This hollow rotor turns a ball screw nut inside a servo motor at 3,000 rpm and 0.09 N m peak; an end-stop blow pushes the nut towards the rotor's inner end (z = 0) with 1.2 kN. Outside it carries a 12 mm bore bearing from z = 1.8 to 6.8 that must slide, an encoder ring (14 mm bore, 1.5 mm thick, outer face at z = 12.8), a bonded magnet ring (22 mm bore, z = 18 to 50) inside a 27 mm stator bore, and a 25 mm bore thrust bearing from z = 54 to 61, held by a 6 mm wide M24 × 1 ring. Inside, the nut is 18 mm in diameter and lies from z = 14 to 34 with a 3 × 3 × 10 mm key centred at z = 24, an M20 × 1 sleeve clamps it from the outer end at z = 74.5, and an 8 mm shaft runs right through; we need 800 a year.

Nut, magnets and both bearings must share one axis, so the rotor is turned from 42CrMo4, and its journals and nut seat are ground in one holding.

Diameters step up from the inner end: 12, 14, 22, then a 27.5 mm collar. The collar locates the magnet ring on one side and the thrust bearing on the other. It is wider than the stator bore, so the rotor goes in from the outer end. The thrust journal has 0.012 mm of interference, and the small one 0.01 mm of clearance so that its bearing can slide.

The 18 mm seat leaves a 2 mm wall under the magnets. The key sits in a slot through that wall, and the magnet ring covers it. The nut's shoulder is only 1.2 mm thick behind the encoder ring's seat. If the blow acts 2 mm inside the seat's edge, it bends with 6 × 1,200 × 2 / (π × 18 × 1.2²) = 177 MPa, which this steel carries.

A 3 mm slot across the outer end takes a tube wrench, which holds the rotor while ring and sleeve are tightened.

The part in build123d (millimetres):

```python
"""Screw rotor. Its inner end lies at z = 12, so each place along it is 12 mm more here than when measured from that end."""

from build123d import *

EDGE, LEAD_IN = 0.3, 0.4  # chamfers on outer edges, and on spigots and seats
PRESS = 0.012
SLIP = 0.01
SMALL_D = 12
SMALL_W = 5
SMALL_AT = 13.8
LARGE_D = 25
LARGE_W = 7
LARGE_AT = 66
MAGNET_ID = 22
MAGNET_L = 32
MAGNET_AT = 30
BOND = 0.04  # glue gap on a diameter
ROTOR_AT, ROTOR_END, ROTOR_BORE, COLLAR_D, NOSE_D = 12, 86.5, 9, 27.5, 22.6
RING_SEAT_D = 14
RING_W = 1.5
RING_AT = 23.3
LOCK_THREAD, CLAMP_THREAD, FINE_PITCH, RELIEF_W = 24, 20, 1, 2
LOCK_W = 6
LOCK_END = LARGE_AT + LARGE_W + LOCK_W + FINE_PITCH
CLAMP_THREAD_L = 4.6
CLAMP_SLOT_W = 3
CLAMP_SLOT = 1.2
KEY_W = 3
KEY_L = 10
BUFFER_L = 8
WASHER_T = 1.5
STOP_L = BUFFER_L + WASHER_T
SHAFT_REAR = -114
STROKE, RETRACT = 100, 41.5  # the shaft's whole travel, and its part towards the rotor's outer end
NUT_D = 18
SCREW_NUT_L = 20
SCREW_NUT_END = -SHAFT_REAR - (STROKE - RETRACT) - STOP_L
SCREW_NUT_AT = SCREW_NUT_END - SCREW_NUT_L
KEY_AT = SCREW_NUT_AT + SCREW_NUT_L / 2
DOWN = (Align.CENTER, Align.CENTER, Align.MAX)


def chamfered(corners):
    """Points (diameter, z) of a profile whose corners are (diameter, z) or (diameter, z, chamfer)."""
    points = []
    for k, (d, z, *size) in enumerate(corners):
        for other in (corners[k - 1], corners[(k + 1) % len(corners)]) if size else ():
            way = Vector((other[0] - d) / 2, other[1] - z).normalized() * size[0]
            points.append((d + 2 * way.X, z + way.Y))
        if not size:
            points.append((d, z))
    return points


def section(*corners):
    """Half section of a round feature, to be revolved about z."""
    with BuildSketch(Plane.XZ) as face:
        with BuildLine():
            Polyline([(d / 2, z) for d, z in chamfered(corners)], close=True)
        make_face()
    return face.sketch


def rotor_outside():
    """The rotor's outer profile from its inner end, at z = 12."""
    small, ring, magnet, large, thread = SMALL_D - SLIP, RING_SEAT_D - BOND, MAGNET_ID - BOND, LARGE_D + PRESS, LARGE_AT + LARGE_W - LEAD_IN
    return [(small, ROTOR_AT, LEAD_IN), (small, SMALL_AT + SMALL_W), (ring, SMALL_AT + SMALL_W, 0.2), (ring, RING_AT + RING_W),
            (magnet, RING_AT + RING_W, LEAD_IN), (magnet, MAGNET_AT + MAGNET_L), (COLLAR_D, MAGNET_AT + MAGNET_L, EDGE), (COLLAR_D, LARGE_AT, EDGE),
            (large, LARGE_AT), (large, thread, LEAD_IN), (NOSE_D, thread), (NOSE_D, thread + RELIEF_W), (LOCK_THREAD, thread + RELIEF_W),
            (LOCK_THREAD, LOCK_END - (LOCK_THREAD - NOSE_D) / 2), (NOSE_D, LOCK_END), (NOSE_D, ROTOR_END, 0.2)]


def rotor_inside(nut_at):
    """A rotor's bore from its outer end: clamp thread, relief, nut seat, shaft way."""
    relief = ROTOR_END - CLAMP_THREAD_L
    return [(CLAMP_THREAD, ROTOR_END), (CLAMP_THREAD, relief), (CLAMP_THREAD + 0.2, relief), (CLAMP_THREAD + 0.2, relief - RELIEF_W), (NUT_D, relief - RELIEF_W, EDGE),
            (NUT_D, nut_at), (ROTOR_BORE, nut_at), (ROTOR_BORE, ROTOR_AT)]


def rotor_tube(nut_at):
    """The rotor without its key slot. A tube wrench holds the slot in its end while the lock ring or the clamp sleeve is tightened."""
    with BuildPart() as tube:
        revolve(section(*rotor_outside(), *rotor_inside(nut_at)), Axis.Z)
        with Locations((0, 0, ROTOR_END)):
            Box(2 * NOSE_D, CLAMP_SLOT_W, CLAMP_SLOT, align=DOWN, mode=Mode.SUBTRACT)
    return tube.part


with BuildPart() as rotor:
    add(rotor_tube(SCREW_NUT_AT))
    with BuildSketch(Plane.XZ):  # the key is bonded in the wall, under the magnet ring; the nut slides on and off it
        with Locations((0, KEY_AT)):
            SlotOverall(KEY_L, KEY_W, rotation=90)
    extrude(amount=-MAGNET_ID, mode=Mode.SUBTRACT)

result = rotor.part
```
